In a sealed pump drive, this part carries the motor and the lower bearing of the output shaft, and closes the greased gear chamber from below. We need 50,000 a year.

Heights are from the housing's boss faces, positions from the output shaft. The housing has a Ø62 bore, 2.5 mm deep, upward from the boss faces. Its four bosses take 2.9 mm thread-forming screws on a 36.2 mm radius, at 25°, 115°, 245° and 335°. The shaft's lower bearing, 4 × 9 × 4 and shielded, sits from −2 to +2 mm and must be free to float endways. The output gear starts at +2.5 mm.

The motor's axis is 21.6 mm away, at 180°. The motor is Ø36 and weighs 175 g, with a Ø13 × 4.5 pilot, two M3 holes 25 mm apart across the centre line, and a shaft 13.5 mm long from its face. The pinion on it spans +2 to +10 mm.

The teeth press on each other with up to 15 N in a jam. The motor gives off about 10 W.

The gears run well only if the two axes keep their distance, with a warm motor hanging on the plate. A plastic plate would creep under its screws there, so I die-cast it in zinc. The spigot, bearing pocket and motor pilot are then milled in one set-up, which ties their centres together.

The spigot is Ø61.96 in the Ø62 bore and stands 2 mm high. The motor's hole is Ø13.02 for its Ø13 pilot. The Ø9 bearing pocket is milled to H7, 0 to +0.015 mm, so that the bearing slides in it. The pocket is 0.3 mm deeper than the bearing, so the shaft can grow without loading it. A Ø6.8 hole in the pocket's floor keeps clear of the inner ring, and the bearing's shields hold the grease back there. The pocket's boss ends 0.5 mm under the gear.

The plate is 3 mm thick, and the motor's shaft settles that. The pilot then ends 0.5 mm short of the pinion, and the shaft just passes through it. The outline is a Ø70 disc with ears for the four screws and a lobe for the motor, with 1° of draft on the edges.

CAD program (CadQuery, mm):

```python
"""Gear plate, the same way up as in use. The housing's boss faces lie at z = 109.5, and the output shaft lies on the Z axis."""

import math
import cadquery as cq

DRAFT = 1
CLEAR_D = 3.3
BOSS_D = 6.6
SHAFT_Z = 107.5
MODULE = 0.6
PINION_TEETH = 12
GEAR_TEETH = 60
LOWER_OUT_D = 9
LOWER_W = 4
LOWER_RING_D = 5.6
LOWER_FLOAT = 0.3
PLATE_Z, PLATE_T, PLATE_R, PLATE_SPIGOT_D, PLATE_SPIGOT_H = 106.5, 3, 35, 62, 2
PLATE_SCREW_R, PLATE_SCREW_ANGLES = 36.2, (25, 115, 245, 335)
MOTOR_X = -MODULE * (PINION_TEETH + GEAR_TEETH) / 2
MOTOR_D = 36
MOTOR_PILOT_D = 13
MOTOR_HOLES = 25


def polar(r, angle):
    return r * math.cos(math.radians(angle)), r * math.sin(math.radians(angle))


def level(z):
    """A horizontal workplane at height z, centred on the output shaft."""
    return cq.Workplane("XY", origin=(0, 0, z))


PLATE_TOP_Z = PLATE_Z + PLATE_T
PLATE_SCREWS = [polar(PLATE_SCREW_R, a) for a in PLATE_SCREW_ANGLES]
MOTOR_SCREWS = [(MOTOR_X, side * MOTOR_HOLES / 2) for side in (1, -1)]
PLATE_PILOT_D, PLATE_FIT_D = MOTOR_PILOT_D + 0.02, PLATE_SPIGOT_D - 0.04


def make_gear_plate():
    """It carries the motor and the lower bearing, and shuts the gear chamber."""
    top, spigot, boss_z = PLATE_TOP_Z + PLATE_SPIGOT_H, PLATE_FIT_D / 2, SHAFT_Z + LOWER_W
    profile = (
        cq.Sketch()
        .circle(PLATE_R)
        .push([(MOTOR_X, 0)])
        .circle(MOTOR_D / 2 + 1)
        .reset()
        .push(PLATE_SCREWS)
        .circle(BOSS_D / 2 + 1)
        .reset()
        .clean()
    )
    ring = (
        cq.Workplane("XZ")
        .polyline([
            (spigot - 2, PLATE_TOP_Z),
            (spigot, PLATE_TOP_Z),
            (spigot, top - 0.5),
            (spigot - 0.5, top),
            (spigot - 1.9, top),
        ])
        .close()
        .revolve(360, (0, 0, 0), (0, 1, 0))
    )
    bearing_boss = level(PLATE_TOP_Z).circle(LOWER_OUT_D / 2 + 2).extrude(boss_z - PLATE_TOP_Z, taper=DRAFT)
    plate = level(PLATE_Z).placeSketch(profile).extrude(PLATE_T, taper=DRAFT).union(ring).union(bearing_boss)

    # Lower bearing seat and shaft hole
    plate = (
        plate.copyWorkplane(level(boss_z))
        .circle(LOWER_OUT_D / 2)
        .cutBlind(-(LOWER_W + LOWER_FLOAT))
        .faces(">Z")
        .edges(cq.selectors.RadiusNthSelector(0))
        .chamfer(0.4)
        .copyWorkplane(level(PLATE_Z))
        .circle((LOWER_RING_D + 1.2) / 2)
        .cutBlind(SHAFT_Z - PLATE_Z)
    )

    # Motor pilot
    plate = (
        plate.copyWorkplane(level(PLATE_Z))
        .pushPoints([(MOTOR_X, 0)])
        .circle(PLATE_PILOT_D / 2)
        .cutBlind(PLATE_T)
        .edges(cq.selectors.NearestToPointSelector((MOTOR_X, 0, PLATE_Z)))
        .chamfer(0.4)
    )

    # Screw holes
    return (
        plate.copyWorkplane(level(PLATE_Z))
        .pushPoints(PLATE_SCREWS + MOTOR_SCREWS)
        .circle(CLEAR_D / 2)
        .cutBlind(PLATE_T)
    )


result = make_gear_plate()
```
